- A cross brace between axle and engine deck on a towed mixer. It also steadies the rear of the clutch rod.
- Datum: centre of the axle tube (50 mm square), on the machine's centreline. The brace stands against the tube's front face.
- Deck underside: 236.5 mm up. A window in the deck lies over the brace from 17 to 139 mm on the clutch rod's side.
- Side hangers: inner faces 231 mm each side of centre.
- Two 3 mm ribs meet its front at 58.5 mm each side, from 125.5 mm up to the deck. Together they press down with up to 4.2 kN.
- The 18 mm clutch rod passes 35 mm to one side, 200.5 mm up, and turns through 60 degrees by hand.
- Cornering pushes the wheels sideways with 1.3 kN at the ground, 280 mm below the datum.
- Outdoors; 1,200 a year.

Side force at the ground tries to fold the axle over under the deck. A plate in that plane resists it at full width, so I use one flat 5 mm S235 plate, laser cut and welded.

It starts 100 mm wide at the tube's mid-height, overlapping the front face by 25 mm for the weld. It spreads to 461.7 mm, which fits between the hangers with 0.15 mm each side, and meets the deck except under its 122 mm window, which leaves 340 mm to weld. Just above the tube it is about 147 mm wide. There the side force gives 1,300 × 305 / (5 × 147² / 6) = 22 MPa, and the ribs' 4.2 kN adds 6 MPa.

The sloping sides leave out the lower corners, which would add weight outside the path from deck to tube. A 19 mm hole carries the clutch rod with 1 mm of play, enough for a hand-turned rod that gets dusty.

The part in FreeCAD (millimetres):

```python
"""Axle gusset. Heights (z) run from the ground, with the axle tube's centre at z = 279.5; x = 0 is the tube's front face."""

import FreeCAD as App
import Part
from FreeCAD import Vector

PLATE = 5
ROD_PLAY = 1
FIT_UP = 0.15  # the gap on each side of a piece that is welded into another
DECK_Z = 520
DECK_HALF = 240
DECK_T = 4
TYRE_R = 280
AXLE_W = 50
AXLE_WALL = 4.5
STUB_W = 40
AXLE_Z = TYRE_R - (AXLE_W - STUB_W) / 2 + AXLE_WALL
CLUTCH = (35, 480)
CLUTCH_D = 18


def mirrored(*half):
    """A symmetric outline from its right half."""
    return [*half, *((-a, b) for a, b in reversed(half) if a)]


inner = DECK_HALF - DECK_T - PLATE - FIT_UP
outline = mirrored((50, AXLE_Z), (inner, DECK_Z - 50), (inner, DECK_Z - DECK_T))
points = [Vector(0, y, z) for y, z in outline]
plate = Part.Face(Part.makePolygon(points + points[:1])).extrude(Vector(PLATE, 0, 0))
hole = Part.makeCylinder(
    (CLUTCH_D + ROD_PLAY) / 2, PLATE + 2, Vector(-1, *CLUTCH), Vector(1, 0, 0)
)
gusset = plate.cut(hole)

result = gusset
Part.show(result)
```
